The crankshaft of a gear shaping machine ends at a taper roller bearing in the rear wall of its oily crank chamber. Behind that wall run electric cables. This part closes the bearing's housing, so that no oil gets out to them.

Dimensions are from the housing's rear face and the shaft's axis.

- Housing face: a machined boss of 150 mm diameter, with four M6 threads on a 126 mm circle.
- Bearing: 100 mm outside diameter, its outer ring flush with the face. Its play is set by the shaft's nut alone, so nothing may press on the ring.
- Shaft nut: 75 mm diameter, 11 mm high, turning with the shaft. The shaft's end stands 14 mm out of the face.
- Up to 444 rev/min; splashed oil without pressure.
- The nut is checked every year, so the closure must come off and seal again.
- 40 a year.

A blind cap over the nut needs no shaft seal, because the shaft ends inside it. It is a plain round part, and at 40 a year I turn it from cast iron bar rather than pay for a pattern.

The room inside is 88 mm across and 16 mm deep. That clears the nut by 6.5 mm all round and the shaft's end by 2 mm. The cap is 20 mm thick, so 4 mm closes the end.

A recess 105.2 mm across and 2 mm deep does two jobs. It holds an O-ring of 100 × 2.5 mm against the boss, squeezed by 0.5 mm, and it keeps the iron 2 mm away from the bearing's outer ring. The cap therefore seats only on the boss and cannot alter the bearing's setting.

The outside is 146 mm, just within the boss. Four counterbores sink the M6 heads and leave 10 mm of iron under each.

CAD program (build123d, mm):

```python
"""Main bearing cap."""

import math
from functools import cache
from typing import NamedTuple
from build123d import *

LEFT, RIGHT, FRONT, BACK, DOWN, UP = (Vector(v) for v in ((-1, 0, 0), (1, 0, 0), (0, -1, 0), (0, 1, 0), (0, 0, -1), (0, 0, 1)))
ADD = Mode.ADD
CUT = Mode.SUBTRACT
CENTRE = (0, 0)
STANDING, HANGING = (Align.CENTER, Align.CENTER, Align.MIN), (Align.CENTER, Align.CENTER, Align.MAX)


def polar(r, degrees):
    return r * math.cos(math.radians(degrees)), r * math.sin(math.radians(degrees))


def circle(d, count, start=0):
    return [polar(d / 2, start + 360 * k / count) for k in range(count)]


def seat(at, out, across=None):
    """The place of a piece whose z points along out; on a wall its y points up unless across gives its x."""
    if across is None:
        across = RIGHT if abs(Vector(out).Z) > 0.99 else UP.cross(Vector(out))
    return Plane(at, x_dir=across, z_dir=out).location


class Screws(NamedTuple):
    """A set of screws: spots on the joint face at seat, and grip from there to the heads."""
    standard: str
    d: int
    length: int
    seat: Location
    spots: list
    grip: float

    def on(self, frame):
        return [frame.inverse() * self.seat * Pos(u, v) for u, v in self.spots]


CLEAR = {3: 3.4, 4: 4.5, 5: 5.5, 6: 6.6, 8: 9, 10: 11, 12: 13.5, 16: 17.5, 20: 22}
COUNTERBORE = {5: 10, 6: 11, 8: 14, 10: 18, 12: 20, 16: 26, 20: 33}
BEARINGS = {"6205": (25, 52, 15), "6008": (40, 68, 15), "32008": (40, 68, 19), "32211": (55, 100, 26.75),
            "32213": (65, 120, 32.75), "32926": (130, 180, 32), "32930": (150, 210, 38)}  # bore, outside, width
FLOAT = 0.1
CORD = 2.5
MAIN_CAP, MAIN_CAP_ROOM = (146, 20), (88, 16)  # over the main shaft's lock nut
MAIN_X = 45
MAIN_Z = 1200
MAIN_BEARINGS = (300, 752)
CAP = "ISO4762"
MAIN_CAP_SCREWS = Screws(CAP, 6, 20, seat((MAIN_X, MAIN_BEARINGS[1], MAIN_Z), BACK), circle(126, 4, 45), 10)


def plane_of(axis, at):
    """The plane across an axis; its two coordinates are the other axes in the order x, y, z."""
    return {"x": Plane.YZ.offset(at), "y": Plane.XZ.offset(-at), "z": Plane.XY.offset(at)}[axis]


def pull(sketch, axis, span, mode):
    way = {"x": RIGHT, "y": BACK, "z": UP}[axis]
    extrude(plane_of(axis, min(span)) * sketch, amount=max(span) - min(span), dir=way, mode=mode)


def boss(axis, at, d, span, mode=ADD):
    """Rounds of diameter d along the axis, at one place or a list of places."""
    with BuildSketch() as s:
        with Locations(*(at if isinstance(at, list) else [at])):
            Circle(d / 2)
    pull(s.sketch, axis, span, mode)


def bore(axis, at, d, span):
    boss(axis, at, d, span, CUT)


def outline(corners):
    """A face from corners (u, v) or (u, v, radius)."""
    points = [c[:2] for c in corners]
    if sum(a[0] * b[1] - b[0] * a[1] for a, b in zip(points, points[1:] + points[:1])) < 0:
        points.reverse()
    with BuildSketch() as s:
        Polygon(*points, align=None)
        for u, v, r in (c for c in corners if len(c) > 2):
            fillet(s.vertices().sort_by_distance((u, v, 0))[0], r)
    return s.sketch


def turned(corners, mode=ADD):
    """A body of revolution about z from corners (radius, z)."""
    revolve(Plane.XZ * outline(corners), Axis.Z, mode=mode)


def stepped(start, steps, hole=0, lead=1):
    """A turned piece along z: each step is (diameter, z at its end); both ends have a lead-in."""
    rim, z = [], start
    for d, end in steps:
        rim += [(d / 2, z), (d / 2, end)]
        z = end
    if lead:
        (first, _), (last, _) = rim[0], rim[-1]
        rim = [(first - lead, start), (first, start + lead), *rim[1:-1], (last, z - lead), (last - lead, z)]
    turned([(hole / 2, start), *rim, (hole / 2, z)])


def clearance(screws, frame=None, sunk=0):
    """Clearance holes for a set of screws in a piece that lies at frame (their seat, if left out)."""
    d, grip = screws.d, screws.grip
    with Locations(*screws.on(screws.seat if frame is None else frame)):
        Cylinder(CLEAR[d] / 2, grip, align=STANDING, mode=CUT)
        with Locations((0, 0, grip)):
            if screws.standard == "ISO10642":
                Cone(d / 2, 1.12 * d, 0.62 * d, align=HANGING, mode=CUT)
            if sunk:
                Cylinder(COUNTERBORE[d] / 2, sunk, align=STANDING, mode=CUT)


@cache
def make_main_bearing_cap():
    with BuildPart() as p:
        stepped(0, [MAIN_CAP])
        bore("z", CENTRE, MAIN_CAP_ROOM[0], (0, MAIN_CAP_ROOM[1]))
        bore("z", CENTRE, BEARINGS["32211"][1] + 2 * (CORD + FLOAT), (0, 2))  # O-ring
        clearance(MAIN_CAP_SCREWS, sunk=MAIN_CAP[1])
    return p.part


result = make_main_bearing_cap()
```
